- This axle carries two rollers at the tip of a double crank; they push up a pallet-lifting beam.
- Datum: the crank's middle plane, on the axle's axis.
- Crank cheeks: two steel plates, 9.5 mm thick, inner faces 37.65 mm from the datum, each with a reamed 12 mm hole. The axle helps to hold them at that distance.
- Rollers: bought track rollers, bore 12 mm, outside 32 mm, 15 mm wide, one outside each cheek. They must be replaceable without parting the crank.
- Room: side walls 69 mm from the datum; the beam's roof touches the top of the rollers.
- Load: 0.86 kN down on each roller; 2.3 kN if the lift jams near the top of its stroke, and up to 4.7 kN if one crank then takes it all.
- Dry indoor air.
- 2,000 a year.

One stepped pin does three jobs. Its middle, 17.46 mm across and 75.3 mm long, has shoulders against which the cheeks are pressed, so it sets their distance. It stays 7 mm clear of the beam's roof. Next come 9.5 mm at 12.035 mm, a press fit in the cheeks. The outer ends are 12.0 mm, so the cheeks slide over them before the press begins, and the rollers go on by hand.

A clip in a 10 mm groove keeps each roller on, with 0.1 mm of play. Taking off the clip frees the roller while the crank stays whole. The groove lies outside the roller, where the axle carries no bending.

The cheeks are rolled plate, which can be 0.3 mm or more too thick; with a groove only 0.1 mm beyond the roller, the clip would then miss it by 0.2 mm or more. So each groove lies 1.1 mm beyond its roller. Shim washers, 12 x 18 mm, go between roller and clip and bring the play back to about 0.1 mm: 1 mm thick in all on plate of true thickness, none on plate 1 mm too thick.

The worst bending is in the 12 mm section at the cheek's inner face: 860 N x 12.3 mm on 170 mm³ is 62 MPa. A jam at 4.7 kN makes it 340 MPa; 42CrMo4, quenched and tempered, yields at about 750 MPa, which leaves a margin of about two. The pin is turned from bar, both ends alike, and blackened against rust. It is 134.6 mm long and clears the walls by 1.7 mm.

The part in CadQuery (millimetres):

```python
"""Roller axle."""

import cadquery as cq

T6 = 6.35
T10 = 9.53
LEAD_IN = 0.5
PRESS = 0.035

ROLLER_W = 15
PIN_D = 12
PIN_BAR = 17.462
CLIP_D, CLIP_T = 10, 1.2  # DIN 6799
SIDE_PLAY = 0.3
LINK_Y = 31
CHEEK_Y = LINK_Y + T6 + SIDE_PLAY
SHIMS = 1  # room for shim washers inside each clip, as the cheeks' plate can be too thick
ROLLER_CLIP_Y = CHEEK_Y + T10 + ROLLER_W + SHIMS + 0.1

groove = (
    cq.Workplane("XY")
    .workplane(offset=ROLLER_CLIP_Y)
    .circle(PIN_BAR / 2)
    .circle(CLIP_D / 2)
    .extrude(CLIP_T + 0.05)
)

result = (
    cq.Workplane("XY")
    .circle(PIN_BAR / 2)
    .extrude(CHEEK_Y, both=True)
    .union(cq.Workplane("XY").circle((PIN_D + PRESS) / 2).extrude(CHEEK_Y + T10, both=True))
    .union(cq.Workplane("XY").circle(PIN_D / 2).extrude(ROLLER_CLIP_Y + 4, both=True))
    .faces("<Z or >Z")
    .edges()
    .chamfer(LEAD_IN)
    .cut(groove)
    .cut(groove.mirror("XY"))
)
```
